- Floor of a 4.45 kg desktop robot: it ties the arm to the bench and carries the controller. Datum: the turning axis, y to the back.
- Bench: four M5 screws come up at (±40, -30) and (±40, 50); two 4 mm pins at (0, ±40). The underside must lie flat.
- Arm frame on top: foot of radius 58, 6.5 mm thick, cut away between x = -30 and 30, tapped M4 at (±48.0, ±22.4), 3 mm dowels at (±53, 0). It is fixed from below, so the plate can be dropped with the arm whole.
- Board spacers: M3 at (±37.5, 60) and (±37.5, 104). Connector panel: M3 at (±25, 122).
- A plastic shell surrounds it, 62 mm inside radius in front, 134 mm to the back.
- A shove on the arm tips it with 65 N m.
- Indoors; 2,000 a year.

This is a flat part with many holes, so I cut the outline by laser from 6061-T6 plate and make the holes on the mill, where the pins and dowels get their accuracy. No tool is needed.

The thickness follows from the M4 screws. Their heads must sit below the bench face, so each gets a well 8 mm across and 4.5 mm deep, and 3.5 mm of plate stays under the head: 8 mm in all. An M4 x 10 then reaches 6.5 mm into the frame, its full foot. The same 8 mm gives the bench's M5 screws 1.6 diameters of thread.

Tipping at 65 N m about the frame's edge pulls the far M4 screws with about 390 N each at worst, which is little for them.

The outline is a 60 mm radius in front and runs straight back to 132 mm, with 28 mm rear corners. That clears the shell by 2 mm in front and at the back, and still carries the frame's whole foot and both rows of spacers.

The model, in CadQuery:

```python
"""Base plate."""

import math
import cadquery as cq

CLEAR = {2: 2.2, 2.5: 2.7, 3: 3.2, 4: 4.3, 5: 5.3}
PLATE_T, PLATE_R, PLATE_BACK, PLATE_CORNER = 8, 60, 132, 28
TABLE_SQUARE, TABLE_BACK, TABLE_PINS = 80, 10, [(0, -40), (0, 40)]
STOOL_BOLT_R, STOOL_BOLT_ANGLE, STOOL_DOWEL = 53, 25, 3
STOOL_WELL, STOOL_WELL_L = 8, 4.5  # in the plate's underside
PANEL_SCREWS = [(-25, 122), (25, 122)]
CARD_HOLES = [(x, y) for y in (60, 104) for x in (-37.5, 37.5)]


def circle_of(d, count, start=0):
    """Places on a bolt circle."""
    return [(d / 2 * math.cos(a), d / 2 * math.sin(a)) for a in (math.radians(start + 360 * k / count) for k in range(count))]


STOOL_BOLTS = [(x * STOOL_BOLT_R * math.cos(math.radians(STOOL_BOLT_ANGLE)), y * STOOL_BOLT_R * math.sin(math.radians(STOOL_BOLT_ANGLE))) for x in (-1, 1) for y in (-1, 1)]
STOOL_DOWELS = circle_of(2 * STOOL_BOLT_R, 2)
TABLE_SCREWS = [(x * TABLE_SQUARE / 2, TABLE_BACK + y * TABLE_SQUARE / 2) for x in (-1, 1) for y in (-1, 1)]

outline = (
    cq.Workplane("XY")
    .moveTo(-PLATE_R, 0)
    .threePointArc((0, -PLATE_R), (PLATE_R, 0))
    .lineTo(PLATE_R, PLATE_BACK)
    .lineTo(-PLATE_R, PLATE_BACK)
    .close()
)
wells = cq.Workplane("XY").pushPoints(STOOL_BOLTS).circle(STOOL_WELL / 2).extrude(STOOL_WELL_L)

plate = (
    outline.extrude(PLATE_T)
    .edges("|Z and >Y").fillet(PLATE_CORNER)
    .faces(">Z").workplane(origin=(0, 0, PLATE_T))
    .pushPoints(TABLE_SCREWS).hole(5)
    .pushPoints(TABLE_PINS).hole(4)
    .pushPoints(STOOL_BOLTS).hole(CLEAR[4])
    .pushPoints(STOOL_DOWELS).hole(STOOL_DOWEL)
    .pushPoints(CARD_HOLES + PANEL_SCREWS).hole(3)
    .cut(wells)
)

result = plate
```
